- Job: hold a circuit board, a power socket and a cable clamp inside a robot's base, and bring them out when the rear panel is drawn off.
- Datum: the panel's inner face, the base's centreline and its mounting face, seen from behind.
- Panel: two M4 studs, 19 mm left of centre, at heights 29 and 54 mm. Over them, a gland nut on the panel comes down to a height of 64.7 mm and reaches 43.3 mm left of centre; the gland's thread stands 7 mm forward of the panel.
- Board: 72 x 50 mm, M3 holes on 64 x 42 mm.
- Socket: 20 mm body, ears with M4 holes 30 mm apart.
- Clamp: one M5 screw through a 24 mm spacer; it takes the pull of a 16 mm cable bundle that comes down from above, 27.5 mm in front of the panel and 3.7 mm left of centre. The bundle has 150 mm to spare, to follow the panel out.
- Way out: a window 90 mm wide, from 19 to 149 mm high. A motor stands 93 mm in front of the panel.
- Dry, enclosed; 1,000 needed yearly.

A single L of 2 mm DC01 steel does this: one upright web for the parts and one flange on the panel's studs. It is laser cut, bent once with a 2 mm inside radius and zinc plated.

The web lies 38 mm left of centre, near the window's edge, so the board and plugs face the open middle. It reaches 87 mm forward, short of the motor, and stands from 21 to 79 mm high behind the board. A tab, 20 mm wide at its top and broader below, rises to 126 mm for the socket and, above it, the clamp. The bundle is therefore gripped before it reaches the plug.

The flange stops at 62 mm, under the gland nut. Above it the web is cut back 8 mm from the panel.

Board posts and nuts are pressed into the sheet, in holes of 4.2, 5.4 and 6.4 mm, so every screw goes in from the open side. The socket goes on before the board, which covers its lower screw.

CAD program (CadQuery, mm):

```python
"""Board tray. Brings the battery board and the harness's socket out with the rear panel

x points to the rear, and the panel's inner face is at x = 133. y = 0 is the base's centreline, with left, seen from behind, at -y. z is the height over the mounting face.
"""

import cadquery as cq

CLEAR = {3: 3.4, 4: 4.5, 5: 5.5, 6: 6.6, 8: 9}
SHEET = 2  # the tray's thickness
CLINCH_NUTS = {4: (5.4, 7.9, 2), 5: (6.4, 8.7, 2)}
CLINCH_POST = 4.2


def both_sides(*points):
    return [(x, side * y) for x, y in points for side in (-1, 1)]


BOX_HALF = 63
REAR_X = 135
BASE_TOP_Z = 162
REAR_RECESS = 2
REAR_PANEL_X = REAR_X - REAR_RECESS
BATTERY_BOARD_HOLES = both_sides((-32, 21), (32, 21))
BATTERY_BOARD_AT = (86, 50)
TRAY_Y, TRAY_FRONT_X, TRAY_LOW_Z, TRAY_HIGH_Z, TRAY_FLANGE, TRAY_FLANGE_Z = -38, 46, 21, 79, 26, 62
TRAY_STUDS_AT = [(-19, 29), (-19, 54)]
TRAY_TAB_X = 90
TRAY_TAB = 10
TRAY_CLIP_Z = 116
HARNESS_SOCKET_Z = 88
HARNESS_SOCKET_EARS = 15

TRAY_POST_HOLES = [(BATTERY_BOARD_AT[0] + x, BATTERY_BOARD_AT[1] + z) for x, z in BATTERY_BOARD_HOLES]
TRAY_CLIP_HOLE = [(TRAY_TAB_X, TRAY_CLIP_Z)]
TRAY_SOCKET_HOLES = [(TRAY_TAB_X, HARNESS_SOCKET_Z + side * HARNESS_SOCKET_EARS) for side in (-1, 1)]


def tray_outline(end):
    """The tray from the side, with its flange reaching to x = end."""
    x, z, step = TRAY_TAB_X, TRAY_CLIP_Z, REAR_PANEL_X - 8
    return [(TRAY_FRONT_X, TRAY_LOW_Z), (end, TRAY_LOW_Z), (end, TRAY_FLANGE_Z), (step, TRAY_FLANGE_Z), (step, TRAY_HIGH_Z), (x + TRAY_TAB, TRAY_HIGH_Z),
            (x + TRAY_TAB, z + TRAY_TAB), (x - TRAY_TAB, z + TRAY_TAB), (TRAY_FRONT_X, TRAY_HIGH_Z)]


# Bent sheet, with an inside radius of one thickness
x, y = REAR_PANEL_X - SHEET, TRAY_Y - SHEET
tray = (
    cq.Workplane("XY")
    .polyline([(TRAY_FRONT_X, y), (REAR_PANEL_X, y), (REAR_PANEL_X, TRAY_Y + TRAY_FLANGE),
               (x, TRAY_Y + TRAY_FLANGE), (x, TRAY_Y), (TRAY_FRONT_X, TRAY_Y)])
    .close()
    .extrude(BASE_TOP_Z)
    .edges("|Z and >X and <Y")
    .fillet(2 * SHEET)
    .edges(cq.selectors.NearestToPointSelector((x, TRAY_Y, BASE_TOP_Z / 2)))
    .fillet(SHEET)
)
tray = tray.intersect(cq.Workplane("XZ").polyline(tray_outline(REAR_PANEL_X)).close().extrude(BOX_HALF))

# Holes through the upright sheet
for points, d in (
    (TRAY_POST_HOLES, CLINCH_POST),
    (TRAY_CLIP_HOLE, CLINCH_NUTS[5][0]),
    (TRAY_SOCKET_HOLES, CLINCH_NUTS[4][0]),
):
    tray = tray.cut(cq.Workplane("XZ", origin=(0, TRAY_Y, 0)).pushPoints(points).circle(d / 2).extrude(SHEET))

# Stud holes through the flange
tray = tray.cut(
    cq.Workplane("YZ", origin=(REAR_PANEL_X, 0, 0)).pushPoints(TRAY_STUDS_AT).circle(CLEAR[4] / 2).extrude(-SHEET)
)

result = tray
```
